We need the piece that stops a drone's 2.2 kg battery from sliding forward and carries the main power socket in front of it. Take the deck's top, on the centreline at the pack's front face, as zero.

- The deck has two M3 threads, 7.5 mm ahead and 22.5 mm to each side. It ends 14 mm ahead.
- The socket's body is 21 × 10 mm, centred 8.5 mm ahead. Its ears rest 37.5 mm above the deck, with screw holes for 2.2 mm tapping screws 28 mm apart. The body hangs 8 mm below the ears, and two 4 mm leads, already soldered on, leave it downward.
- A webbing handle covers the middle of the pack's face from 44 mm up.

In a skidding landing the pack pushes with about 40 N. It is lowered in from above by gloved hands, and wants 0.3 mm of play. 100 a year.

Two jobs share one small body: a wall for the pack and a raised seat for the socket. At 100 a year, with tall cheeks on a thin sole, sintered nylon suits it. It needs no mould and takes tapping screws directly.

The wall is 54 mm wide, 20 mm high and 2.5 mm thick, and stands 0.3 mm ahead of the pack. Its upper rear edge has a 1 mm chamfer that leads the pack in. In the middle the wall rises to 37.5 mm between two cheeks, each 6 mm wide and 13.2 mm deep. They carry the socket's ears and also buttress the wall against the pack's push.

The cheeks stand 22 mm apart, so the 21 mm socket drops between them from above. The front stays open for its soldered leads. Pilot holes of 1.7 mm, 6 mm deep, take the ear screws. The sole is 3 mm thick and reaches 12 mm forward, with 3.4 mm holes over the deck's threads.

The part in build123d (millimetres):

```python
"""Battery stop. It stops the pack at the nose. The main socket drops between its cheeks, with its leads on.

The origin is the drone's centre, with -y ahead and z up. The brief's zero lies at y = -78, z = -35.5.
"""

from build123d import *

PILOT = 1.7  # for tapping screws 2.2
WALL = 2.5
FLOOR_Z = -53.5
INNER_FLOOR = FLOOR_Z + WALL
M3_HOLE = 3.4
KEEL_T = 1.5
DECK_T = 2.5
KEEL_GAP = 1.5  # between the shell's floor and the frame that carries the deck
KEEL_Z = INNER_FLOOR + KEEL_GAP
BRACKET_FOOT = 10
BRACKET_Z = KEEL_Z + KEEL_T
DECK_Z = BRACKET_Z + BRACKET_FOOT
DECK_TOP = DECK_Z + DECK_T
BATTERY_SIZE = (85, 164, 78)
BATTERY_Y = 4
BATTERY_PLAY = 0.3
BATTERY_FRONT = BATTERY_Y - BATTERY_SIZE[1] / 2
MAIN_PLUG_SIZE = (21, 10, 14)
MAIN_PLUG_Y = -86.5
MAIN_SEAT_Z = 2
MAIN_EAR_X = 14
STOP_W, STOP_H, STOP_T, STOP_BASE, STOP_CHEEK, STOP_SCREW = 54, 20, 2.5, (12, 3), 6, (22.5, -85.5)
SIDES = (-1, 1)


def level(z):
    return Plane.XY.offset(z)


STOP_SCREWS = [(s * STOP_SCREW[0], STOP_SCREW[1]) for s in SIDES]
MAIN_EARS = [(s * MAIN_EAR_X, 0) for s in SIDES]

back, (base, sole), front = BATTERY_FRONT - BATTERY_PLAY, STOP_BASE, MAIN_PLUG_Y - MAIN_PLUG_SIZE[1] / 2
ahead = (Align.CENTER, Align.MAX, Align.MIN)
with BuildPart() as stop:
    with Locations((0, back, DECK_TOP)):
        Box(STOP_W, base, sole, align=ahead)
        Box(STOP_W, STOP_T, STOP_H, align=ahead)
        Box(2 * MAIN_EAR_X, STOP_T, MAIN_SEAT_Z - DECK_TOP, align=ahead)
        with Locations(*MAIN_EARS):
            Box(STOP_CHEEK, back - front, MAIN_SEAT_Z - DECK_TOP, align=ahead)
    chamfer([e for e in stop.edges().filter_by(Axis.X) if abs((e @ 0.5).Y - back) < 0.01 and (e @ 0.5).Z > DECK_TOP + 1], 1)  # leads the pack in
    with Locations((0, MAIN_PLUG_Y, MAIN_SEAT_Z)), Locations(*MAIN_EARS):
        Hole(PILOT / 2, 6)
    with Locations(level(DECK_TOP + sole)), Locations(*STOP_SCREWS):
        Hole(M3_HOLE / 2, sole)

result = stop.part
```
